The child's partial palm drives this prosthetic hand through one strap, which takes about 80 N in a full grip. On its outside, held objects such as a 50 mm bottle are pressed against it by the fingers.

Take the wrist axis as datum, X forward, Z to the back of the hand.

- Roof above the hand: Z 23 at the wrist, falling forward by 14°. Across, it slopes down 6 mm to side walls 34.6 mm from the middle.
- Fixings, measured along the roof: a 5.16 mm post at 27 on the middle line, and two 4.17 mm screws at 12.4, 21.9 to each side. Their washers are 15 and 12 mm wide.
- Knuckle bar: its underside lies at Z −5, from X 52 to 63. The closed fingers sweep close to the strap's front.
- Gauntlet rails: they turn on the wrist axis inside the side walls, 27.5 to 33.3 mm from the middle, and reach forward to X 8.

The hand is 54 mm wide with 4 mm of foam over its back. It must be adjustable with one hand. 50 a year.

Eighty newtons should reach the roof without passing through foam, so the strap lies directly on the plastic, cemented, and the padding goes inside it. It is hook-and-loop fabric, 1.5 mm thick, cut from the roll, pierced and rolled to its loop. The holes are 5.3 mm for the post and 4.3 mm for the two screws; the wide washers spread the clamping.

From the roof it turns down inside both walls, 32.6 mm from the middle, and closes below the hand. The two laps overlap by about 48 mm.

The closed flap slopes by 20°, so hand and strap form a wedge that is thicker toward the wrist. That heel stands out and helps to keep a bottle from sliding back, but doesn't hold it alone: a 50 mm one also needs a friction of about 0.4 to stay. The flap's front edge is at X 57, just below the knuckle bar, and the outer lap's end is clipped at its corners.

The part in CadQuery (millimetres):

```python
"""Palm strap."""

import cadquery as cq
from math import atan2, cos, degrees, radians, sin, tan

CROWN_WASHER, SIDE_WASHER = (5.3, 15), (4.3, 12)  # ISO 7093 M5 and M4, on the palm strap
EAR_IN = 34.6
ROOF_Z, ROOF_SLOPE = 23, 14  # the room under the roof, at the wrist
ARCH = [(EAR_IN, -45), (EAR_IN, -6.2, 10), (10, 0, 40), (-10, 0, 40), (-EAR_IN, -6.2, 10), (-EAR_IN, -45)]
STRAP_HOLE, PALM_POST_X = (12.4, 21.9), 27  # along the roof, and across it
STRAP_T = 1.5
FLAP_GAP = 0.2
STRAP_HALF, STRAP_CORNER = 32.6, (-5.7, 8)  # the palm strap follows the roof, and turns down inside the walls
STRAP_ARCH = [(STRAP_HALF, -45), (STRAP_HALF, *STRAP_CORNER), *ARCH[2:4], (-STRAP_HALF, *STRAP_CORNER), (-STRAP_HALF, -45)]
PALM_FLAP_FRONT, PALM_FLAP_Z, PALM_FLAP_SLOPE, PALM_FLAP_R, PALM_FLAP_ENDS = 57, -9.5, 20, 7, (-25.5, 23)
PALM_STRAP_EDGES = [(14, PALM_FLAP_FRONT), (14, PALM_FLAP_FRONT), (10, 51), (9.5, 49.5), (4, 47.5), (2.6, 47), (2, 47),
                    (2, 47), (2.6, 47), (4, 47.5), (9, 49.5), (9, 51), (11, PALM_FLAP_FRONT - 0.5), (11, PALM_FLAP_FRONT - 0.5)]
PALM_FLAP_CUT = [(13, -15.5), (27, -25, 20), (44, -25, 20), (58.5, -17)]
ROOF = cq.Plane((0, 0, ROOF_Z), xDir=(0, 1, 0), normal=(cos(radians(ROOF_SLOPE)), 0, -sin(radians(ROOF_SLOPE))))
FLAP = cq.Plane((PALM_FLAP_FRONT, 0, PALM_FLAP_Z), xDir=(0, 1, 0), normal=(cos(radians(PALM_FLAP_SLOPE)), 0, sin(radians(PALM_FLAP_SLOPE))))


def folds(path, plane):
    """The bends of a path that lies in a plane and turns left: each as its centre, its axis, the way from there to its start, its radius and its angle."""
    points = [cq.Vector(*p[:2]) for p in path]
    for a, b, c, p in zip(points, points[1:], points[2:], path[1:]):
        r = p[2]
        u, v = (b - a).normalized(), (c - b).normalized()
        angle = u.getAngle(v)
        inward = cq.Vector(-u.y, u.x)
        centre = b - u * (r * tan(angle / 2)) + inward * r
        yield plane.toWorldCoords(centre), plane.zDir, plane.toWorldCoords(inward * -1) - plane.origin, r, angle


def ruling(fold, share):
    """The line across a sheet part of the way round a bend: a point, the direction and the inward normal."""
    centre, axis, outward, r, angle = fold
    outward = outward * cos(angle * share) + axis.cross(outward) * sin(angle * share)
    return centre + outward * r, axis, outward * -1


def reach_to(line, x):
    """How far along a line across a sheet that X lies."""
    point, direction, _ = line
    return (x - point.x) / direction.x


def sheet(first, bends, last, edges, thickness):
    """A bent sheet whose edges pass the given X at its first line, at both ends of each bend and at its last line."""
    def section(line, span):
        point, direction, inward = line
        a, b = [point + direction * reach for reach in span]
        return cq.Wire.makePolygon([a, b, b + inward * thickness, a + inward * thickness], close=True)

    lines = [first, *[ruling(fold, end) for fold in bends for end in (0, 1)], last]
    spans = [[reach_to(line, x) for x in edge] for line, edge in zip(lines, edges)]
    piece = cq.Workplane()
    for k in range(len(lines) - 1):
        if k % 2 == 0:
            part = cq.Solid.makeLoft([section(lines[j], spans[j]) for j in (k, k + 1)], True)
        else:
            part = cq.Solid.makeLoft([section(ruling(bends[k // 2], j / 6), [a + (b - a) * j / 6 for a, b in zip(spans[k], spans[k + 1])]) for j in range(7)])
        piece = piece.union(part) if k else cq.Workplane(obj=part)
    return piece


def palm_strap_seats():
    """On the roof's underside, with z square into it: the strap's fixing at the crown, and one on each slope."""
    (y1, depth, _), (y0, _, _) = ARCH[1:3]
    roof, (x, y) = cq.Location(cq.Plane(ROOF.origin, xDir=ROOF.zDir, normal=ROOF.yDir)), STRAP_HOLE
    slopes = [cq.Location((x, side * y, depth * (y - y0) / (y1 - y0)), (1, 0, 0), side * degrees(atan2(depth, y1 - y0))) for side in (1, -1)]
    return [roof * seat for seat in (cq.Location((PALM_POST_X, 0, 0)), *slopes)]


def palm_strap_holes():
    return list(zip(palm_strap_seats(), (CROWN_WASHER[0], SIDE_WASHER[0], SIDE_WASHER[0])))


def palm_strap_sheet():
    """From the outer flap round the thumb's side, along the roof, and back beneath that flap."""
    lap = STRAP_T + FLAP_GAP
    outer = [(PALM_FLAP_ENDS[0], 0), (STRAP_HALF, 0, PALM_FLAP_R), (STRAP_HALF, 20)]
    inner = [(-STRAP_HALF, 20), (-STRAP_HALF, lap, PALM_FLAP_R - lap), (PALM_FLAP_ENDS[1], lap)]
    bends = [*folds(outer, FLAP), *folds(STRAP_ARCH, ROOF), *folds(inner, FLAP)]
    first, last = [(FLAP.toWorldCoords(end), FLAP.zDir, FLAP.yDir) for end in (outer[0], inner[-1])]
    return first, bends, last, PALM_STRAP_EDGES, STRAP_T


def palm_flap_cut():
    """What is clipped off the outer flap's end."""
    beyond = PALM_FLAP_ENDS[0] - 2
    a, b, c, d = [cq.Vector((p[0] - PALM_FLAP_FRONT) / FLAP.zDir.x, p[1]) for p in PALM_FLAP_CUT]
    u, v, w = (b - a).normalized(), (c - b).normalized(), (d - c).normalized()
    reach_b = PALM_FLAP_CUT[1][2] * tan(u.getAngle(v) / 2)
    reach_c = PALM_FLAP_CUT[2][2] * tan(v.getAngle(w) / 2)
    b_start, b_end = b - u * reach_b, b + v * reach_b
    c_start, c_end = c - v * reach_c, c + w * reach_c
    return (
        cq.Workplane(cq.Plane(FLAP.origin, xDir=FLAP.zDir, normal=FLAP.yDir))
        .workplane(offset=-1)
        .moveTo(a.x, a.y)
        .lineTo(b_start.x, b_start.y)
        .tangentArcPoint((b_end.x, b_end.y), relative=False)
        .lineTo(c_start.x, c_start.y)
        .tangentArcPoint((c_end.x, c_end.y), relative=False)
        .lineTo(d.x, d.y)
        .lineTo(d.x, beyond)
        .lineTo(a.x, beyond)
        .close()
        .extrude(1 + STRAP_T + FLAP_GAP / 2)
    )


strap = sheet(*palm_strap_sheet()).cut(palm_flap_cut())
for seat, d in palm_strap_holes():
    strap = strap.cut(cq.Workplane(obj=cq.Workplane().cylinder(10, d / 2).val().moved(seat)))

result = strap
```
